Our tug's driven wheels have too little margin against slipping on ramps, and must carry at least 280 N more. The wheelbase is 1134 mm, and there is room in the nose, centred 315 mm ahead of the driven axle. The same part has to carry the electronics there.

Datum: the centre of its four fixing points on the bay's 4 mm steel floor, M8 at (±120, ±30), screwed from below. The bay is 410 mm wide and reaches from y -91 to y 64. Electronics need the space from 75 mm above the floor upwards.

On top go a circuit board, on M3 standoffs at x -82, 0 and 82, y -38 and 24, and four units with M4 screws at x -170, -120, 122 and 171, y -50 and 48. Their leads leave upwards.

Driving shocks are mild, the bay is dry. Yearly need: 300.

A weight 315 mm ahead of the axle counts (1134 + 315) / 1134 = 1.28 times. For 280 N I need at least 22.3 kg, in a bay where height is short. Plain S235 flat bar does it: 390 x 120 x 70 mm weighs 25.7 kg and adds 322 N.

The length leaves 10 mm to each side wall and the depth 4 mm to the rear one. The 70 mm height stays under the electronics' limit.

Sawing gives the form, and all else is blind threads from one jig. Underneath are four M8, 15 mm deep. On top are six M3, 8 mm deep, for the board, eight M4, 10 mm deep, for the units, and one M8, 15 mm deep, for lifting. A solid block makes a stiff base for them, so no separate mounting plate is needed.

The block can't be set down safely by hand: it weighs 25.7 kg, and the gaps at its ends and rear are too narrow for fingers. So the M8 thread in the top, at (0, 0), takes an eye bolt DIN 580 M8. It sits over the centre of mass, and the block hangs level. The block goes in and out by hoist, and the eye bolt comes out before the board goes on.

The model, in OpenSCAD:

```openscad
// Traction weight. It stands on z = 0, and carries the controller and the nose's units.

$fn = 96;
eps = 0.01;

NOSE_UNITS = [  // on the traction weight: x, y, then length of the case
    [-170, 230, 84],  // Radio
    [-120, 230, 84],  // Voice unit
    [122, 230, 84],   // Safety relay
    [171, 230, 84]    // Field relay
];
EAR = 14;
UNIT_SCREWS = [for (u = NOSE_UNITS, s = [-1, 1]) [u[0], u[1] + s * (u[2] + EAR) / 2]];
WEIGHT_Y = 231;
WEIGHT = [390, 120, 70];  // traction weight ahead of the drive wheels, which then carry 2270 N
WEIGHT_SCREWS = [for (a = [-1, 1], b = [-1, 1]) [a * 120, WEIGHT_Y + b * 30]];
BOARD_Y = 224;
BOARD_HOLES = [for (x = [-82, 0, 82], y = [-31, 31]) [x, y]];
PITCH = [[3, 0.5], [4, 0.7], [8, 1.25]];
TAP_DRILL = [[3, 2.5], [4, 3.3], [8, 6.8]];

function shifted(spots, by) = [for (spot = spots) spot + by];

// Holes down from z = 0.
module holes(spots, d, depth) {
    for (spot = spots)
        translate([spot[0], spot[1], -depth])
            cylinder(d = d, h = depth + eps);
}

// Tapped holes, drilled three pitches deeper.
module blind_threads(spots, m, depth) {
    holes(spots, m, depth);
    holes(spots, lookup(m, TAP_DRILL), depth + 3 * lookup(m, PITCH));
}

difference() {
    translate([-WEIGHT[0] / 2, -WEIGHT[1] / 2, 0])
        cube(WEIGHT);

    mirror([0, 0, 1])
        blind_threads(shifted(WEIGHT_SCREWS, [0, -WEIGHT_Y]), 8, 15);

    translate([0, 0, WEIGHT[2]]) {
        blind_threads([[0, 0]], 8, 15);  // for an eye bolt DIN 580 M8, to lift the block
        blind_threads(shifted(BOARD_HOLES, [0, BOARD_Y - WEIGHT_Y]), 3, 8);
        blind_threads(shifted(UNIT_SCREWS, [0, -WEIGHT_Y]), 4, 10);
    }
}
```
